The crank axle of a cross trainer drives a flywheel through a six-rib PJ belt, 14 mm wide. The flywheel's hub is 42 mm across and must turn at least six times as fast as the crank. The pulley bolts to a 100 mm flange on the 31 mm axle by four M6 screws on an 80 mm circle. From the flange's face inward, the belt's middle lies at 9 mm, the front of a fixed speed sensor at 15 mm and a frame post at 22 mm. The sensor reads a magnet, 10 mm across and 5 mm thick, at 90 mm radius. A beam passes 182 mm above the axis. Belt tension is 450 N a span, so its pull can't exceed about 900 N. The pulley must run quietly; 4,000 a year.

Six times 42 mm is 252 mm. I take 280 mm, which gives 6.7 and clears the beam. At 4,000 a year, moulding in PA6-GF30 saves turning six grooves in a large blank. The rim's grooves are undercuts, so two slides form them, each half the rim.

The pulley is a cup 18 mm wide, so the belt runs over its middle. A 3.5 mm web lies on the flange. The rim is 4.3 mm thick, with about 2.2 mm left under the 2.1 mm grooves. Twelve radial ribs and a ring rib stiffen the web. They start about 7 mm inside the cup's mouth, because the sensor reaches 3 mm into it; that leaves 4 mm clear. A boss at 90 mm radius holds the magnet.

At 900 N the torque is 126 Nm, or 790 N a screw. If clamping friction failed, each screw would press on 6 × 3.5 mm of web with 38 MPa. Washers spread the nuts' load on the plastic.

The part in FreeCAD (millimetres):

```python
"""Pulley. z runs outward from the cup's mouth (0) to the flange's face (18).

PULLEY_Y and BELT_Y count outward from the machine's middle, which lies 47 mm inward of that face.
"""

from math import radians, tan
import FreeCAD as App
import Part
from FreeCAD import Vector

PULLEY_R, PULLEY_Y, PULLEY_H, PULLEY_PCD, MAGNET_R = 140, 29, 18, 80, 90
PULLEY_RIM = 4.3
PULLEY_WEB = 3.5
BELT_Y = 38

BELT_GROOVES, GROOVE_DEPTH = [BELT_Y + 2.34 * (k - 2.5) for k in range(6)], 2.1  # ISO 9982 section PJ

ORIGIN, UP = Vector(0, 0, 0), Vector(0, 0, 1)


def spun(points, at=(0, 0)):
    """A polygon of (r, z) revolved about the upright axis through at."""
    x, y = at
    corners = [Vector(x + r, y, z) for r, z in points]
    face = Part.Face(Part.makePolygon(corners + corners[:1]))
    return face.revolve(Vector(x, y, 0), UP, 360)


floor = PULLEY_H - PULLEY_WEB
top = floor + 1  # ribs, ring and boss run 1 mm into the web
draft = tan(radians(1))

# rim and web
rim_r = PULLEY_R - PULLEY_RIM
rim_draft = tan(radians(0.6))
pulley = spun([
    (0, floor),
    (rim_r - (floor + 1) * rim_draft, floor),
    (rim_r - rim_draft, 0),
    (PULLEY_R, 0),
    (PULLEY_R, PULLEY_H),
    (0, PULLEY_H),
])

# ribs
x0, x1 = 52, rim_r + 1
spread = (top - 7) * draft


def rib_outline(grow, z):
    """The rib's rectangle at height z, grown on every side."""
    a, b, w = x0 - grow, x1 + grow, 1 + grow
    return Part.makePolygon([
        Vector(a, -w, z),
        Vector(b, -w, z),
        Vector(b, w, z),
        Vector(a, w, z),
        Vector(a, -w, z),
    ])


rib = Part.makeLoft([rib_outline(0, 7), rib_outline(spread, top)], True, True)
additions = [rib.rotated(ORIGIN, UP, a) for a in range(15, 360, 30)]

# ring and magnet boss
widen = (top - 6.5) * draft
additions.append(spun([(51, 6.5), (53, 6.5), (53 + widen, top), (51 - widen, top)]))
additions.append(spun([(0, 7), (7, 7), (7 + (top - 7) * draft, top), (0, top)], (MAGNET_R, 0)))
pulley = pulley.multiFuse(additions).removeSplitter()

# belt grooves
for y in BELT_GROOVES:
    z = y - PULLEY_Y
    pulley = pulley.cut(spun([
        (PULLEY_R - GROOVE_DEPTH, z - 0.2),
        (PULLEY_R + 0.4, z - 1.11),
        (PULLEY_R + 0.4, z + 1.11),
        (PULLEY_R - GROOVE_DEPTH, z + 0.2),
    ]))

# magnet pocket, bore and bolt holes
pulley = pulley.cut(Part.makeCylinder(10.1 / 2, 7.5, Vector(MAGNET_R, 0, floor - 7.5)))
pulley = pulley.cut(Part.makeCylinder(31.3 / 2, PULLEY_H + 2, Vector(0, 0, -1)))
bolt_hole = Part.makeCylinder(6.6 / 2, PULLEY_H + 2, Vector(PULLEY_PCD / 2, 0, -1))
for a in range(45, 360, 90):
    pulley = pulley.cut(bolt_hole.rotated(ORIGIN, UP, a))

result = pulley.removeSplitter()
Part.show(result)
```
